- Makes the steel lever of a kettle's drain valve comfortable to push with a wet hand.
- Datum: the valve stem's axis, at the lever's underside.
- The lever is a strip 16 mm wide and 3 mm thick. It runs level to 14 mm from the axis, climbs 13 mm at 45°, and runs level again to a round tip at 77 mm.
- A lock nut on the stem reaches 6 mm from the axis and needs room for a socket.
- A thermometer's dial may hang 33 mm above the datum.
- Load: up to 50 N sideways near the tip in use, 100 N when forced. It must not pull off.
- Splashes of hot brew, cleaners.
- 10,000 a year.

The hand pushes on the strip's 3 mm edge, which hurts at 50 N. A soft skin 1.2 mm thick makes that edge 5.4 mm high with 2 mm rounded corners, and the arm 18.4 mm wide.

Plasticised PVC is cheap, soft and grips when wet. It is moulded directly on the lever, so the wall is even and the fit close. The mould's parting follows the lever's crank.

The sleeve starts 22.5 mm from the axis, part way up the slope. That keeps it clear of the lock nut and of a socket on it. It also wraps the upper bend, so a pull along the arm has to drag the sleeve round a corner.

At the outer end it closes round the tip and reaches 78.2 mm. Its top is 17.2 mm above the datum, well under a thermometer's dial.

The model, in FreeCAD:

```python
"""Sleeve."""

from math import cos, radians, sin, tan

import FreeCAD as App
import Part
from FreeCAD import Vector

LEVER_T, LEVER_W = 3, 16
LEVER_L = 77
LEVER_BEND = 3
CRANK_X, CRANK_RISE, CRANK_ANGLE = 14, 13, 45
SLEEVE_WALL, SLEEVE_EDGE, SLEEVE_X = 1.2, 2, -22.5


def lever_points():
    """The lever's middle line in x, z from its underside at the stem: the crank's two corners, tip."""
    mid = LEVER_T / 2
    top = Vector(-CRANK_X - CRANK_RISE / tan(radians(CRANK_ANGLE)), 0, mid + CRANK_RISE)
    return [Vector(-CRANK_X, 0, mid), top, Vector(-LEVER_L, 0, top.z)]


low, top, tip = lever_points()
centre = tip + Vector(LEVER_W / 2, 0, 0)
along = Vector(-cos(radians(CRANK_ANGLE)), 0, sin(radians(CRANK_ANGLE)))  # direction of the crank
bend_radius = LEVER_BEND + LEVER_T / 2
setback = bend_radius * tan(radians(CRANK_ANGLE / 2))  # from the corner to the ends of its bend

bend_start = top - Vector(setback, 0, 0)
bend_end = top - along * setback
half_angle = radians(CRANK_ANGLE / 2)
bend_middle = bend_start + Vector(
    bend_radius * sin(half_angle), 0, bend_radius * (cos(half_angle) - 1)
)
middle = Part.Wire([
    Part.LineSegment(centre, bend_start).toShape(),
    Part.Arc(bend_start, bend_middle, bend_end).toShape(),
    Part.LineSegment(bend_end, low).toShape(),
])
width, height = LEVER_W + 2 * SLEEVE_WALL, LEVER_T + 2 * SLEEVE_WALL


def rectangle(w, h):
    """Upright face across the lever, w wide and h high, around the centre of its round end."""
    corners = [(-w / 2, -h / 2), (w / 2, -h / 2), (w / 2, h / 2), (-w / 2, h / 2)]
    points = [centre + Vector(0, y, z) for y, z in corners]
    return Part.Face(Part.makePolygon(points + points[:1]))


def lever_shape(section):
    """The section swept along the middle line, with a round end."""
    half_space = Part.makeBox(2, width, 2 * height, centre - Vector(1, 0, height))
    half_section = section.common(half_space).Faces[0]
    round_end = half_section.revolve(centre, Vector(0, 0, 1), 180)
    bar = middle.makePipeShell([section.OuterWire], True, False)
    return bar.fuse(round_end).removeSplitter()


section = rectangle(width - 2 * SLEEVE_EDGE, height - 2 * SLEEVE_EDGE).makeOffset2D(SLEEVE_EDGE).Faces[0]
sleeve = lever_shape(section)

# open end
beyond = Part.makeBox(LEVER_L, 2 * width, 2 * LEVER_L, Vector(SLEEVE_X, -width, -LEVER_L))
sleeve = sleeve.cut(beyond)

# room for the lever
lever = lever_shape(rectangle(LEVER_W, LEVER_T))

result = sleeve.cut(lever).removeSplitter()
Part.show(result)
```
